A small outboard tilts between two of these side plates, so 200 are needed a year. Each plate carries the pivot and locks the tilt.

Origin at the pivot, y forward, z up. The pivot is an M8 bolt. A latch pin of 8 mm crosses both plates. With the leg upright, its centre is at y = −17, z = −91. A spring pulls it up toward the pivot, and the user pushes it 10 down to release it. It swings with the leg, which must lock every 9° from 1° to 91° of tilt, propeller end moving aft and up.

The plate joins a flat clamp jaw whose aft face is at y = 4, reaching down to z = −122. The mounting board's top edge is at z = −17, from y = 12 to 37. Thrust turns the leg with up to 68 N m, half on each plate, in both directions. The drive is used in salt water and gets dropped.

Everything this plate does lies in one plane, so it is laser-cut from 7.94 aluminium 6061-T6. It is then welded to the jaw by its straight front edge and powder-coated. The pivot hole, 8.3, is drilled after welding, in line with the opposite plate, because welding pulls the plates out of line.

The lower rim is a quadrant of radius 97 about the pivot. Eleven notches, 8.6 wide, give the 90° in steps of 9°. They are open at the rim and about 9 deep, so the pin's 10 of travel just clears them. The pin sits 92.6 from the pivot, so 34 N m puts about 370 N on a notch flank. The lands between notches are nearly 6 wide, which gives about 8 MPa in shear.

The top runs forward over the mounting board's edge to y = 46, so the drive's weight rests on the board.

The model, in build123d:

```python
"""Clamp cheek."""

import math
from build123d import *

CUT = Mode.SUBTRACT
BOARD_AFT = -48
BOARD_TOP = 118
PIVOT, TILT, NOTCH_STEP, TILT_RANGE = (0, -60, 135), 73, 9, (-18, 72)
CLAMP_T = 7.94
QUADRANT_R = 97
QUADRANT_SWEEP = 112
PIVOT_HOLE = 8.3
JAW_FOOT = -122
LATCH_Y = -17
LATCH_Z = -91
LATCH_PIN_D = 8


def sin(a): return math.sin(math.radians(a))


def cos(a): return math.cos(math.radians(a))


BOARD_Y = BOARD_AFT - PIVOT[1]  # the board's aft face and top edge, from the pivot
BOARD_Z = BOARD_TOP - PIVOT[2]
JAW_Y = BOARD_Y - CLAMP_T


def cheek_outline():
    """As seen from starboard: a quadrant with a notch for each tilt."""
    rim = lambda a: (-QUADRANT_R * sin(a), -QUADRANT_R * cos(a))
    with BuildSketch() as flat:
        with BuildLine():
            ThreePointArc(rim(4), rim(QUADRANT_SWEEP / 2), rim(QUADRANT_SWEEP))
            Polyline(rim(QUADRANT_SWEEP), (-10, 20), (34, 14), (46, BOARD_Z), (JAW_Y, BOARD_Z), (JAW_Y, JAW_FOOT + 6), (JAW_Y - 7, JAW_FOOT + 6), rim(4))
        make_face()
        fillet([flat.vertices().sort_by_distance((*corner, 0))[0] for corner in (rim(QUADRANT_SWEEP), (34, 14))], 6)
        for lowered in range(TILT_RANGE[0], TILT_RANGE[1] + 1, NOTCH_STEP):
            with Locations(Rot(0, 0, lowered - TILT) * Pos(LATCH_Y, LATCH_Z + LATCH_PIN_D / 2 + 0.5 - 15)):
                SlotOverall(30, LATCH_PIN_D + 0.6, rotation=90, mode=CUT)
    return flat.sketch


flat = cheek_outline()
with BuildPart() as cheek:
    extrude(flat, amount=CLAMP_T, dir=(0, 0, 1))
    Hole(PIVOT_HOLE / 2)

result = cheek.part
```
